- The moving half of a globe valve's seal. It hangs on the stem and must line itself up with the seat.
- Datum: the height at which its sealing cone is 90 mm across.
- Seat: stainless ring, 90 mm bore, cone 30 degrees to the axis, from 0 to 2 mm.
- Stem: head 42 mm across and 12 mm high, tip at 19 mm; it turns while the disc stands still.
- Thrust plate: 29.5 mm across and 5 mm thick, under the stem's tip.
- Retaining nut: M52x2, threaded from 31.4 to 46.4 mm, then a 49 mm neck and a 59 mm head that must stop at 58 mm. An M6 x 8 set screw locks it.
- Way in: a 114 mm opening from above.
- 28.8 kN down from the stem, 3.4 MPa from below, steam to 425 °C.
- 1,500 a year.

Throttled steam wears sealing faces, so the disc is 420 stainless, turned, hardened, and ground on its cone.

The cone runs from 3 mm below the datum to 7 mm above it, well past the seat's 2 mm on both sides. The rim is 98 mm across and passes the 114 mm opening with 8 mm a side.

Under the thrust plate 17 mm of solid steel spreads the load to the seat. A 30 mm recess, 3 mm deep, keeps the plate central. The pocket above is 45 mm wide, which gives the stem's head 1.5 mm a side, so it doesn't stop the disc from shifting and tilting into the seat.

A 68 mm socket rises to 58 mm, where its rim stops the nut's head. The wall outside the M52x2 thread is 8 mm. Above the thread the socket opens to 53 mm, and the set screw goes through there, onto the nut's neck and not its thread.

The part in CadQuery (millimetres):

```python
"""Disc."""

import math
import cadquery as cq

EDGE = 1
SEAT_D = 90
SEAT_ANGLE = 30
DISC_NOSE, DISC_CONE_H, DISC_RIM, DISC_SHOULDER, DISC_TOP, SOCKET_D = 3, 7, 13, 21, 58, 68
THRUST_D = 30
THRUST_Z = 14
POCKET_D = 45
POCKET_Z = 17
DISC_THREAD, DISC_THREAD_Z, DISC_MOUTH_H = 52, 29, 11  # M52x2
UNDERCUT_W = 5
LOCK_D = 6
SEAT_TAN = math.tan(math.radians(SEAT_ANGLE))
DISC_R = SEAT_D / 2 + DISC_CONE_H * SEAT_TAN
DISC_LOCK_Z = DISC_TOP - DISC_MOUTH_H / 2


def turned(points):
    """A solid about z from its half section, (radius, height)."""
    return cq.Workplane("XZ").polyline(points).close().revolve(360, (0, 0, 0), (0, 1, 0))


thread, mouth, undercut = DISC_THREAD / 2, DISC_TOP - DISC_MOUTH_H, DISC_THREAD_Z - UNDERCUT_W
disc = turned([(0, -DISC_NOSE), (SEAT_D / 2 - DISC_NOSE * SEAT_TAN, -DISC_NOSE), (DISC_R, DISC_CONE_H), (DISC_R, DISC_RIM), (SOCKET_D / 2, DISC_SHOULDER),
               (SOCKET_D / 2, DISC_TOP - EDGE), (SOCKET_D / 2 - EDGE, DISC_TOP), (0, DISC_TOP)])
disc = disc.cut(turned([(0, THRUST_Z), (THRUST_D / 2, THRUST_Z), (THRUST_D / 2, POCKET_Z), (POCKET_D / 2, POCKET_Z), (POCKET_D / 2, undercut), (thread + 0.5, undercut), (thread + 0.5, DISC_THREAD_Z),
                        (thread, DISC_THREAD_Z), (thread, mouth), (thread + 0.5, mouth), (thread + 0.5, DISC_TOP), (0, DISC_TOP)]))
disc = disc.cut(cq.Workplane("XZ", origin=(0, 0, DISC_LOCK_Z)).circle(LOCK_D / 2).extrude(-SOCKET_D))

result = disc
```
